We need a flexible cover for six push buttons on an outdoor robot, 40 of them a year. It keeps rain and salt out of the housing, and the buttons are pressed through it.

It is glued to the floor of a well in a nylon housing. The well is 85 × 15 mm with 4 mm corner radii. In its floor are six holes of 9 mm, in one row on the long centre line, 14 mm apart, with the row centred in the well. A gloved finger must feel each button's stroke, and pressing one must not press the next.

The cover has to bend into a 9 mm hole under a fingertip, so it must be thin and soft. I take 0.5 mm chloroprene sheet, which stands sun and salt water better than natural rubber.

It is a plain rectangle of 84 × 14 mm with 4 mm corners, 0.5 mm smaller than the well all round, so that it lies flat without curling up the walls. That leaves 2.5 mm of glued land outside the holes and 5 mm between them. Those bridges hold the sheet down between two buttons, so each is pressed alone.

A knife plotter cuts it from sheet without a die. It must not be cut by laser: burnt chloroprene gives off hydrogen chloride, which harms the lungs and corrodes the machine. Moulded domes would feel better, but they need a mould that forty a year don't repay.

The model, in build123d:

```python
"""Key membrane. The well's middle lies at x = 7, y = 6, and its floor at z = 0."""

import math
from build123d import *

def corners(wide, high, x=0, y=0):
    return [(x + u * wide / 2, y + v * high / 2) for u, v in ((1, 1), (-1, 1), (-1, -1), (1, -1))]


KEY_WELL = (85, 15, 4, 7, 6)


def outline(points):
    """A flat face through corners (u, v), or (u, v, radius) where the corner is rounded."""
    spots, ends, edges = [Vector(*p[:2]) for p in points], [], []
    for k, (here, point) in enumerate(zip(spots, points)):
        before, after = spots[k - 1] - here, spots[(k + 1) % len(spots)] - here
        a, b, leg = before.normalized(), after.normalized(), 0
        if len(point) > 2:
            half = math.radians(a.get_angle(b)) / 2
            leg = min(point[2] / math.tan(half), 0.49 * before.length, 0.49 * after.length)
            crown = here + (a + b).normalized() * leg * (1 - math.sin(half)) / math.cos(half)
            edges.append(Edge.make_three_point_arc(here + a * leg, crown, here + b * leg))
        ends.append((here + a * leg, here + b * leg))
    edges += [Edge.make_line(ends[k - 1][1], ends[k][0]) for k in range(len(ends))]
    face = Face(Wire(edges))
    return face if face.normal_at().Z > 0 else -face


def oblong(wide, high, radius, x=0, y=0):
    return outline([(*p, radius) if radius else p for p in corners(wide, high, x, y)])


def prism(face, z0, z1, at=Plane.XY, mode=Mode.ADD):
    extrude(at.offset(z0) * face, z1 - z0, dir=at.z_dir, mode=mode)


wide, high, *rest = KEY_WELL
with BuildPart() as membrane:  # the brake buttons are pressed through it
    prism(oblong(wide - 1, high - 1, *rest), 0, 0.5)

result = membrane.part
```
